The dust bin of a cleaning robot is a box of 104 × 102 mm with 2 mm walls, open at the top, and this part closes it. Heights are from the bin's rim: a foam gasket must be squeezed from 3 to 2.1 mm there, pushing back with about 4 N, and the robot's lid bears on the cover 4.1 mm up. Halfway along each side, a ledge 14 mm long stands 1 mm proud of the wall, with its underside 9 mm below the rim. A filter pack, 96 mm wide and 13 mm thick, stands against the rear wall with its top 1 mm below the rim, and must be pressed rearward on to its own gasket. A guide on each side wall holds the pack from the front: it reaches 5 mm inward and up to 0.5 mm below the rim, and its front face is 19.6 mm from the outside of the rear wall. Inside is 1,300 Pa of suction. The owner opens it daily by hand. 100,000 a year.

Suction pulls the cover shut with 1,300 Pa × 0.011 m² = 14 N, so its latches only have to hold the gasket's 4 N. A hinge would add pieces, so the cover lifts off.

It is a 2 mm plate in clear PC, through which the owner sees how full the bin is. Two latches hook 0.7 mm under the side ledges. Each is about 1.35 mm thick and 11 mm long, so opening strains it by 1.5 × 1.35 × 0.7 / 11² = 1.2%, which PC bears repeatedly. Blades of the mould pass through the plate to form the hooks, which saves two slides.

A lip inside the rim, with 0.2 mm of room and a tapered edge, guides the cover down. Across the rear, a ramped wall 86 mm wide wedges the filters against their gasket as the cover closes, and two ribs keep them from rising.

The part in CadQuery (millimetres):

```python
"""Bin cover. z = 0 is the floor under the robot, so the bin's rim is at z = 86; the rear is +y."""

import math
import cadquery as cq

THIN = 2.0
RIB = 1.5
DRAFT = 1.0
LEAN = math.tan(math.radians(DRAFT))
FOAM_GAP = 2.1
BIN = (-52, 52, -40, 62)
BIN_TOP = 86
COVER_Z, COVER_RIM = BIN_TOP + FOAM_GAP, 0.8
BIN_WINDOW_Z = 64
BIN_LATCH_Y, BIN_LATCH_Z = (BIN[2] + BIN[3]) / 2, 77
FILTER_SIZE, FILTER_T, MESH_T = (96, 42), 10, 3
BIN_WIDTH, BIN_LENGTH = BIN[1] - BIN[0], BIN[3] - BIN[2]
BIN_Y = (BIN[2] + BIN[3]) / 2


def bin_back(z, depth=0):
    """y of the bin's rear wall."""
    return BIN[3] - depth - (BIN_TOP - z) * LEAN


FILTER_DEPTH = THIN + FOAM_GAP
MESH_FACE = FILTER_DEPTH + FILTER_T + MESH_T
GUIDE_Y = bin_back(BIN_TOP, MESH_FACE + 2.5)


def latch_reliefs():
    """The room between each latch and the bin, open at the top."""
    x, low = BIN[1] + 1.15, BIN_LATCH_Z - 0.05
    return (
        cq.Workplane("XZ", origin=(0, BIN_LATCH_Y + 4.5, 0))
        .polyline([(x - 1.6, COVER_Z + THIN), (x - 1.2, low), (x, low), (x + 0.2, COVER_Z + THIN)])
        .close()
        .extrude(9)
        .mirror("YZ", union=True)
    )


x, grip = BIN[1] + 1.15, BIN_WINDOW_Z + FILTER_SIZE[1] / 2 - 2

latch_sides = (
    cq.Workplane("XY", origin=(0, BIN_LATCH_Y, COVER_Z))
    .rect(4 * x, 9)
    .extrude(BIN_LATCH_Z - 4 - COVER_Z, taper=DRAFT)
)
latches = (
    cq.Workplane("XZ", origin=(0, BIN_LATCH_Y + 5, 0))
    .polyline([
        (x - 0.85, COVER_Z),
        (x - 0.85, BIN_LATCH_Z - 0.6),
        (x + 0.4, BIN_LATCH_Z - 3.2),
        (x + 1.2, BIN_LATCH_Z - 3.2),
        (x + 1.6, COVER_Z),
    ])
    .close()
    .extrude(10)
    .mirror("YZ", union=True)
    .intersect(latch_sides)
)

plate = (
    cq.Workplane("XY", origin=(0, BIN_Y, COVER_Z))
    .rect(BIN_WIDTH + 2 * COVER_RIM, BIN_LENGTH + 2 * COVER_RIM)
    .extrude(THIN)
    .edges("|Z")
    .fillet(4 + COVER_RIM)
)
ears = (
    cq.Workplane("XY", origin=(0, BIN_LATCH_Y, COVER_Z))
    .rect(2 * (x + 1.6), 16)
    .extrude(THIN)
    .edges("|Z")
    .fillet(1)
)

# a wedge that presses the filters on their gasket, and ribs that keep them down
y = bin_back(COVER_Z, MESH_FACE)
rib_length = MESH_T + FILTER_T - 1
ribs = (
    cq.Workplane("XY", origin=(0, y - 1 + rib_length / 2, COVER_Z))
    .pushPoints([(-30 - RIB / 2, 0), (30 + RIB / 2, 0)])
    .rect(RIB, rib_length)
    .extrude(grip + 2.5 - COVER_Z, taper=DRAFT)
)
wedge_tip = (
    cq.Workplane("YZ", origin=(-44, 0, 0))
    .polyline([(y - 0.05, grip), (y - 1.2, grip - 3.1), (y + 1, grip - 3.1)])
    .close()
    .extrude(88)
)
wedge = (
    cq.Workplane("XY", origin=(0, y - THIN / 2, COVER_Z))
    .rect(86, THIN)
    .extrude(grip - 3 - COVER_Z, taper=DRAFT)
    .cut(wedge_tip)
)

# a lip that locates it, with a lead-in
lip_x, lip_front, lip_back = BIN[1] - 2.9, BIN[2] + 2.9, GUIDE_Y - 0.25
lip_top, lip_low = COVER_Z + 0.5, BIN_TOP - 3
outer_front, inner_front, inner_back = lip_front - 0.7, lip_front + 0.7, lip_back + 5
lip_outside = (
    cq.Sketch()
    .rect(2 * (lip_x + 0.7), lip_back - outer_front)
    .vertices("<Y")
    .fillet(1.5 + 0.7)
)
lip_inside = (
    cq.Sketch()
    .rect(2 * (lip_x - 0.7), inner_back - inner_front)
    .vertices()
    .fillet(1.5 - 0.7)
)
lead_in = (
    cq.Workplane("XY", origin=(0, BIN_Y, lip_low))
    .placeSketch(cq.Sketch().rect(BIN_WIDTH - 6, BIN_LENGTH - 6).vertices().fillet(1.4))
    .extrude(COVER_Z + 1 - lip_low, taper=-25)
)
lip_room = (
    cq.Workplane("XY", origin=(0, (inner_front + inner_back) / 2, lip_top))
    .placeSketch(lip_inside)
    .extrude(lip_low - lip_top, taper=-DRAFT)
)
lip = (
    cq.Workplane("XY", origin=(0, (outer_front + lip_back) / 2, lip_top))
    .placeSketch(lip_outside)
    .extrude(lip_low - lip_top, taper=DRAFT)
    .cut(lip_room)
    .intersect(lead_in)
)

result = (
    plate.union(ears)
    .union(latches)
    .union(wedge)
    .union(ribs)
    .union(lip)
    .cut(latch_reliefs())
)
```
